Two parallel members join the turning hub of a camera head to the upright arm behind it. Design one of them; 40 are needed a year.

Distances run from the hub's rear face, backward.
- The hub has a clamped socket, 25.04 mm bore and 28 mm deep. An M5 lock screw enters it from below, 14 mm inside the face.
- The rear arm begins at 125 mm and is 36 mm thick. It clamps on the member through a 25.04 mm bore.
- Should that clamp let go, a plug with an M22 x 1 thread, 8 mm long under a 29 mm head, must keep the arm from sliding off. The plug's head sits 6 mm behind the arm.
- Bending: 14 N·m on each member at the rear arm, from weight and flight.
- The camera's steadiness depends on stiffness; mass counts.
- Rain, -10 to +40 °C.

Stiffness for little mass asks for a tube, and the clamps fix its outside at 25 mm. I take drawn 6061-T6 tube with a 21 mm bore and turn the outside to its fit, since a clamp needs a close, round seat.

The length adds up from the neighbours: 28 mm in the hub, 125 mm free, 36 mm in the rear arm and 6 mm behind it, 195 mm in all. With a section modulus of 770 mm³, 14 N·m gives 18 MPa.

The rear end is threaded M22 x 1 for 10 mm, 2 mm longer than the plug's thread. The wall is down to 1.5 mm there, but that lies at the far end of the clamp, where almost no bending is left.

One 5.2 mm hole, 14 mm from the front end, takes the hub's lock screw. It holds the tube by shape if the clamp loosens, and sets its angle.

The model, in FreeCAD:

```python
"""Upper tube. A lock screw keeps it in the hub, and a screwed plug keeps the rear arm on it, should a clamp let go.

z runs forward from the tube's rear end, where the plug goes in; the hub's rear face is at z = 167. y points up.
"""

import FreeCAD as App
import Part
from FreeCAD import Vector

LEAD = 0.5  # lead-in chamfer
HUB_REAR = -68
ARM_TUBE = 25
ARM_TUBE_BORE = 21
TUBE_SOCKET = 28
LOCK_HOLE = 5.2
TUBE_PROUD = 6
TUBE_PLUG_THREAD = 22
TUBE_PLUG_L = 8
ROLL_X = -205
REAR_BACK = -24
UPPER_TUBE_L = HUB_REAR + TUBE_SOCKET - ROLL_X - REAR_BACK + TUBE_PROUD

tube = Part.makeCylinder(ARM_TUBE / 2, UPPER_TUBE_L)
tube = tube.makeChamfer(LEAD, [e for e in tube.Edges if isinstance(e.Curve, Part.Circle)])

bore = Part.makeCylinder(ARM_TUBE_BORE / 2, UPPER_TUBE_L)
plug_bore = Part.makeCylinder(TUBE_PLUG_THREAD / 2, TUBE_PLUG_L + 2)
tube = tube.cut(bore).cut(plug_bore)

lock_hole = Part.makeCylinder(LOCK_HOLE / 2, ARM_TUBE, Vector(0, 0, UPPER_TUBE_L - TUBE_SOCKET / 2), Vector(0, -1, 0))
tube = tube.cut(lock_hole)

result = tube
Part.show(result)
```
